A spring-applied parking brake sits inside a hydraulic travel drive. This ring-shaped piston passes the springs' force to the disc pack, and oil pressure pulls it off. Distances run from the pack's pressed face toward the motor.

- Housing bores: 90 mm up to 19.5, an oil chamber from 19.5 to 23.5, then 104 mm. A fixed wall at 33.5 backs the springs.
- Twelve springs, 13 mm outside and 25 mm long as fitted, stand on a 34 mm radius and push 275 N each.
- The piston must lift 1.5 mm, against 361 N a spring, at no more than 25 bar. Oil may reach 140 bar.
- The discs are 74 mm across. Two 6 mm dowels on a 41 mm radius stand 2.5 mm past the pressed face.
- A 46 mm coupling turns through the middle.
- 400 a year.

The stepped bores give an oil area of π(52² − 45²) = 2,133 mm². Lifting takes 12 × 361 = 4,330 N, or 20.3 bar. The 25 bar allowed gives 5,330 N, which leaves 1,000 N for the O-rings' friction.

The piston is 32 mm long, which leaves exactly the 1.5 mm of travel before the wall. Each sealing diameter has a groove for a 3 mm O-ring. Both are turned in one set-up so they are concentric.

The front 6 mm is reduced to 74 mm, the discs' own diameter, and so passes inside the dowels. The 50 mm bore clears the coupling by 2 mm all round.

Springs stand in twelve flat-bottomed 14 mm pockets, 23.5 mm deep, which keeps the brake short. The price is a wall of only 1.6 mm between the pockets and the small ring's groove; it needs a pressure test at 140 bar. C45 is strong enough and runs in oil, so it stays bare.

CAD program (OpenSCAD, mm):

```openscad
// Brake piston, turned about z. Its pressed face lies at z = -43.5, and the motor is toward -z.

$fn = 192;

BRAKE_BIG_R = 52;
BRAKE_SMALL_R = 45;
BRAKE_STEP = -63;
BRAKE_FLOOR = -28;
BRAKE_BORE_R = 25;
BRAKE_PLATE_T = 1.5;
DISC_T = 2;
DISC_R = 37;
DISCS = 4;
PISTON_NOSE = 6;
BRAKE_FACE = BRAKE_FLOOR - DISCS * DISC_T - (DISCS + 1) * BRAKE_PLATE_T;
BRAKE_SPRINGS = 12;
BRAKE_SPRING_AT = 34;
BRAKE_SPRING_D = 13;
BRAKE_FITTED = 25;
BRAKE_LIFT = 1.5;
ADAPTER_NOSE = -77;
O_GROOVE = [2.4, 4];  // 3 mm cord: depth from the bore, width
PILOT = 0.06;
PISTON_RINGS_Z = [BRAKE_STEP - 8.5, BRAKE_STEP + 7];

// The point at distance c from p on the way to q.
function toward(p, q, c) =
    let (a = [p[0], p[1]], b = [q[0], q[1]])
    a + (b - a) * c / norm(b - a);

// The points of a profile. A corner given as [r, z, c] is chamfered by c.
function corners(profile) =
    let (n = len(profile))
    [for (i = [0 : n - 1])
        let (p = profile[i])
        each len(p) > 2
            ? [toward(p, profile[(i + n - 1) % n], p[2]),
               toward(p, profile[(i + 1) % n], p[2])]
            : [p]];

function groove(r, floor_r, z0, z1) =
    [[r, z0], [floor_r, z0], [floor_r, z1], [r, z1]];

// An O-ring's groove in a spigot that goes into bore_r.
function o_groove(bore_r, z) =
    groove(bore_r - PILOT, bore_r - O_GROOVE[0], z - O_GROOVE[1] / 2, z + O_GROOVE[1] / 2);

PISTON_BACK = ADAPTER_NOSE + BRAKE_LIFT;
PISTON = [
    [BRAKE_BORE_R, PISTON_BACK, 0.5],
    [BRAKE_BIG_R - PILOT, PISTON_BACK, 0.5],
    each o_groove(BRAKE_BIG_R, PISTON_RINGS_Z[0]),
    [BRAKE_BIG_R - PILOT, BRAKE_STEP - 4, 0.8],
    [BRAKE_SMALL_R - PILOT, BRAKE_STEP - 4],
    each o_groove(BRAKE_SMALL_R, PISTON_RINGS_Z[1]),
    [BRAKE_SMALL_R - PILOT, BRAKE_FACE - PISTON_NOSE, 0.8],
    [DISC_R, BRAKE_FACE - PISTON_NOSE],
    [DISC_R, BRAKE_FACE],
    [BRAKE_BORE_R, BRAKE_FACE, 0.5]
];
POCKET_D = BRAKE_SPRING_D + 1;

module spring_pockets() {
    for (i = [0 : BRAKE_SPRINGS - 1])
        rotate([0, 0, 360 * i / BRAKE_SPRINGS])
            translate([BRAKE_SPRING_AT, 0, ADAPTER_NOSE])
                cylinder(d = POCKET_D, h = BRAKE_FITTED);
}

module piston() {
    difference() {
        rotate_extrude() polygon(corners(PISTON));
        spring_pockets();
    }
}

piston();
```
